Design the liner for a recess in a boat's bow. It holds a forward-looking radar, and its floor gives access to the watertight space below. The deck is ABS, 3 mm thick.

Datum is the middle of the deck opening's aft edge, on the outer skin; x runs forward, z up. The opening's half width is 61 mm at x = 0 and 94 mm at x = 132, and an arc closes it at x = 165. The deck falls to about z = -83 there.

The radar is 100 x 64 x 22 mm with its centre at z = -49. It has M4 threads in its back on an 80 x 44 mm pattern, and an 11 mm connector in the middle. A 100 x 64 mm foam gasket, 1.45 mm thick when squeezed, lies between its back and the recess's wall. A bulkhead passes below at x = 38 to 42; its edge is at z = -89.5 and needs 1.5 mm for adhesive.

The access cover is a 110 mm disc, 2 mm thick, centred at x = 96, with four M3 screws on a 100 mm circle. It must seal against waves. We build 150 boats a year.

This is an open tray with a sealing face in its floor. I mould it in ABS, which glues well to the ABS deck. The sealing face and insert bosses come out of the tool, which a formed sheet would not give.

The floor lies at z = -84 and is 4 mm thick, which leaves the bulkhead its 1.5 mm. The walls follow the deck's surface and fade to a lip of about 2 mm at the front, so most water runs out ahead.

Inside and outside faces each have 0.6° of draft, in opposite directions, so the two mould halves part straight up and down. The aft wall thins from 4 mm to about 2.2 mm at its top. There its outside stands about 1 mm clear of the deck's edge, against 0.1 mm at the front, so I bond it in with a gap-filling two-part methacrylate adhesive: solvent cement wouldn't bridge 1 mm. The radar's four 4.5 mm holes and the 12 mm connector hole are drilled afterwards, which saves a slide. They open into the hull, and the gasket behind the radar is what keeps waves out of them.

The cover's seat is sunk 1 mm. A 1.5 mm groove holds a 2 mm O-ring inside the screw circle, and blind bosses take the inserts, so no screw hole leaks.

The part in FreeCAD (millimetres):

```python
"""Scoop. The bow recess, bonded into the deck: the radar looks out of it, and its floor opens into the watertight space below.
Coordinates are the boat's: the brief's datum lies at x = 1262, y = 0, z = 375."""

import math
import FreeCAD as App
import Part
from FreeCAD import Vector

FENDER_TOP = 220
DECK_SLOPE = 3.4
HATCH_AFT = 247
HATCH_Z = 319.5


def deck_z(x):
    return HATCH_Z + (x - HATCH_AFT) * math.tan(math.radians(DECK_SLOPE))


ROOF = [*((x, deck_z(x), y, fall, FENDER_TOP) for x, y, fall in ((-40, 262, 0.46), (247, 262, 0.5), (787, 256, 0.5), (845, 254, 0.46), (860, 254, 0.45))),
        (905, 354.5, 252, 0.38, 220), (950, 353.7, 250, 0.32, 220),
        *((x, 352.5 - 4 * (x - 1000) / 165, 246 - 34 * (x - 1000) / 165, 0.3, FENDER_TOP) for x in (990, 1000, 1165, 1175)),
        (1257, 336, 182, 0.3, 220), (1330, 318, 146, 0.3, 220), (1395, 297, 104, 0.3, 220), (1428, 291, 70, 0.3, 220),
        (1470, 262, 30, 0.3, 214), (1502, 239, 16, 0.3, 190), (1556, 208, 12, 0.3, 164)]
ARCH_STATIONS = [*range(802, 874, 8), *range(874, 1030, 12), 1030, 1048, 1070, *range(1094, 1360, 28), 1368, 1386, 1402, 1417, 1432]
ARCH = [(790, 0, 0, 20, 50), (802, 0, 0, 20, 54), (820, 6.5, 6.5, 26, 80), (842, 16.5, 16, 46, 114), (862, 19.5, 16, 92, 141), (889, 25, 16, 130, 165), (931, 32, 16, 160, 190),
        (954, 35.5, 14.5, 176, 204), (982, 38.5, 10, 201, 226), (1012, 40.5, 6, 219, 234), (1094, 42, 5, 206, 218), (1170, 39, 5, 190, 202), (1257, 40, 5, 162, 173),
        (1293, 38, 5, 146, 156), (1341, 29, 5, 120, 131), (1394, 13, 3, 86, 96), (1432, 0, 0, 48, 58), (1470, 0, 0, 18, 24), (1502, 0, 0, 9, 12), (1556, 0, 0, 7, 9)]
SIDES = (1, -1)
SCOOP_AFT, SCOOP_FLOOR, SCOOP_WALL, SCOOP_DRAFT = 1266, 291, 4, 0.6  # the bow recess
SCOOP_SIDES, SCOOP_NOSE = ((SCOOP_AFT, 58), (1394, 90)), 1423
SCOOP_UNDER = SCOOP_FLOOR - SCOOP_WALL
PORT_X, PORT_D, PORT_BOLTS, PORT_SINK = 1358, 110, 100, 1  # the round cover in it
RADAR_Z = 326
RADAR_HOLES = (80, 44)


def along(rows, x):
    """The row at x, on fair curves that pass through the given rows and never overshoot them."""
    k = min(max(sum(r[0] <= x for r in rows) - 1, 0), len(rows) - 2)

    def rate(j, i):
        j = min(max(j, 0), len(rows) - 2)
        return (rows[j + 1][i] - rows[j][i]) / (rows[j + 1][0] - rows[j][0])

    def slope(j, i):
        p, q = rate(j - 1, i), rate(j, i)
        return 2 * p * q / (p + q) if p * q > 0 else 0

    a, b = rows[k], rows[k + 1]
    h = b[0] - a[0]
    t = (x - a[0]) / h
    return [(1 + 2 * t) * (1 - t) ** 2 * a[i] + t * t * (3 - 2 * t) * b[i] + h * t * (1 - t) * ((1 - t) * slope(k, i) - t * slope(k + 1, i)) for i in range(1, len(a))]


def strakes(port):
    """Both sides of a section from its port corners (y, z, ease): straights, and a parabola round each corner. Points are y + zj."""
    corners = [(-y, z, ease) for y, z, ease in port[::-1]] + port
    points = [complex(y, z) for y, z, _ in corners]
    out, last = [], points[0]
    for before, here, after, (*_, ease) in zip(points, points[1:], points[2:], corners[1:]):
        a, b = (here + (p - here) * min(ease / abs(p - here), 0.47) for p in (before, after))
        out += [[last, a], [a, here, b]]
        last = b
    return [*out, [last, points[-1]]]


def bezier(poles, t):
    while len(poles) > 1:
        poles = [a + (b - a) * t for a, b in zip(poles, poles[1:])]
    return poles[0]


def line(a, b):
    return Part.LineSegment(a, b).toShape()


def arc(a, b, c):
    return Part.Arc(a, b, c).toShape()


def frame(section, x, lid):
    """The wire at station x, closed at the height lid."""
    edges, ends = [], []
    for poles in section(x):
        steps = 4 if len(poles) > 2 else 1
        points = []
        for k in range(steps + 1):
            p = bezier(poles, k / steps)
            points.append(Vector(x, p.real, p.imag))
        points[0] = ends[-1] if ends else points[0]
        ends += [points[0], points[-1]]
        if steps > 1:
            curve = Part.BSplineCurve()
            curve.interpolate(Points=points, Parameters=[float(k) for k in range(steps + 1)])
            edges.append(curve.toShape())
        else:
            edges.append(line(*points))
    rim = [ends[-1], Vector(x, ends[-1].y, lid), Vector(x, ends[0].y, lid), ends[0]]
    return Part.Wire(edges + [line(a, b) for a, b in zip(rim, rim[1:])])


def faired(section, stations, lid):
    """The solid lofted through the frames."""
    return Part.makeLoft([frame(section, x, lid) for x in stations], True, False, False, 8)


def arch(x):
    crown, rise, edge, foot = along(ARCH, x)
    top = along(ROOF, x)[0]
    return [(0.3 * edge, top + crown, 99), (0.72 * edge, top + rise + 0.55 * (crown - rise), 99), (edge, top + rise, 9), (foot, top, 9)]


def cowl_section(x):
    return strakes(arch(x) + [(along(ARCH, x)[3] + 30, along(ROOF, x)[0], 0)])


def cowl_body():
    return faired(cowl_section, ARCH_STATIONS, 260)


def ring(diameter, count, start=45):
    """Points on a bolt circle."""
    return [(diameter / 2 * math.cos(a), diameter / 2 * math.sin(a)) for a in (math.radians(start + 360 * k / count) for k in range(count))]


def grid(length, width):
    return [(sx * length / 2, sy * width / 2) for sx in SIDES for sy in SIDES]


def through(diameter, place, axis, reach=8):
    """A hole through a shell, square to its skin at the place."""
    return Part.makeCylinder(diameter / 2, 2 * reach, place - axis * reach, axis)


def scoop(z, grown=0.0):
    """The bow recess in plan, at the height z."""
    (x0, y0), (x1, y1) = SCOOP_SIDES
    r = 4  # corner radius
    a = math.atan2(y1 - y0, x1 - x0)
    square = a + math.pi / 2  # outward from the port side

    # centre and radius of the nose
    sagitta = SCOOP_NOSE - x1
    nose_r = (sagitta ** 2 + y1 ** 2) / (2 * sagitta)
    nose_x = SCOOP_NOSE - nose_r

    # centres of the port corners
    s = r * (1 - math.sin(a)) / math.cos(a)
    aft = (x0 + r, y0 + s * math.sin(a) - r * math.cos(a))
    px, py = x1 + r * math.sin(a) - nose_x, y1 - r * math.cos(a)
    run = px * math.cos(a) + py * math.sin(a)
    t = -run + math.sqrt(run ** 2 - px ** 2 - py ** 2 + (nose_r - r) ** 2)
    fore = (nose_x + px + t * math.cos(a), py + t * math.sin(a))
    b = math.atan2(fore[1], fore[0] - nose_x)

    def on(centre, angle):
        return Vector(centre[0] + (r + grown) * math.cos(angle), centre[1] + (r + grown) * math.sin(angle), z)

    p = [on(aft, math.pi), on(aft, (math.pi + square) / 2), on(aft, square),
         on(fore, square), on(fore, (square + b) / 2), on(fore, b)]
    q = [Vector(v.x, -v.y, v.z) for v in p]
    return Part.Wire([arc(p[0], p[1], p[2]), line(p[2], p[3]), arc(p[3], p[4], p[5]),
                      arc(p[5], Vector(SCOOP_NOSE + grown, 0, z), q[5]),
                      arc(q[5], q[4], q[3]), line(q[3], q[2]), arc(q[2], q[1], q[0]), line(q[0], p[0])])


def drafted(z, grown, height, taper):
    """The recess's plan drawn up from z; it narrows upwards where taper is positive."""
    top = grown - height * math.tan(math.radians(taper))
    return Part.makeLoft([scoop(z, grown), scoop(z + height, top)], True, True)


def radar_holes():
    """For the radar's four screws and its socket, from the outer face of the recess's aft wall."""
    outer = App.Placement(Vector(SCOOP_AFT - SCOOP_WALL, 0, SCOOP_UNDER), App.Rotation(Vector(0, 1, 0), SCOOP_DRAFT))
    axis = outer.Rotation.multVec(Vector(1, 0, 0))
    return [(4.5 if y else 12, outer.multVec(Vector(0, y, RADAR_Z + z - SCOOP_UNDER)), axis) for y, z in [*grid(*RADAR_HOLES), (0, 0)]]


def scoop_moulding():
    seat = Vector(PORT_X, 0, SCOOP_FLOOR - PORT_SINK)
    room = drafted(SCOOP_FLOOR, 0, 110, -SCOOP_DRAFT)
    room = room.makeFillet(1.5, [e for e in room.Edges if e.CenterOfMass.z < SCOOP_FLOOR + 1])

    liner = drafted(SCOOP_UNDER, SCOOP_WALL, 110, SCOOP_DRAFT)
    liner = liner.cut(room)
    liner = liner.common(cowl_body())
    bolts = ring(PORT_BOLTS, 4)
    liner = liner.fuse([Part.makeCone(3.8, 4, 6, seat + Vector(x, y, -7)) for x, y in bolts])

    cuts = [Part.makeCylinder((PORT_D + 0.6) / 2, PORT_SINK, seat), through(PORT_D - 30, seat, Vector(0, 0, 1), 10)]
    # O-ring groove
    low = seat - Vector(0, 0, 1.5)
    cuts.append(Part.makeCylinder(45.2, 1.5, low).cut(Part.makeCylinder(42.5, 1.5, low)))
    cuts += [Part.makeCylinder(2, 5, seat + Vector(x, y, -5)) for x, y in bolts]
    for tool in cuts:
        liner = liner.cut(tool)
    return liner


liner = scoop_moulding()
for hole in radar_holes():
    liner = liner.cut(through(*hole))

result = liner
Part.show(result)
```
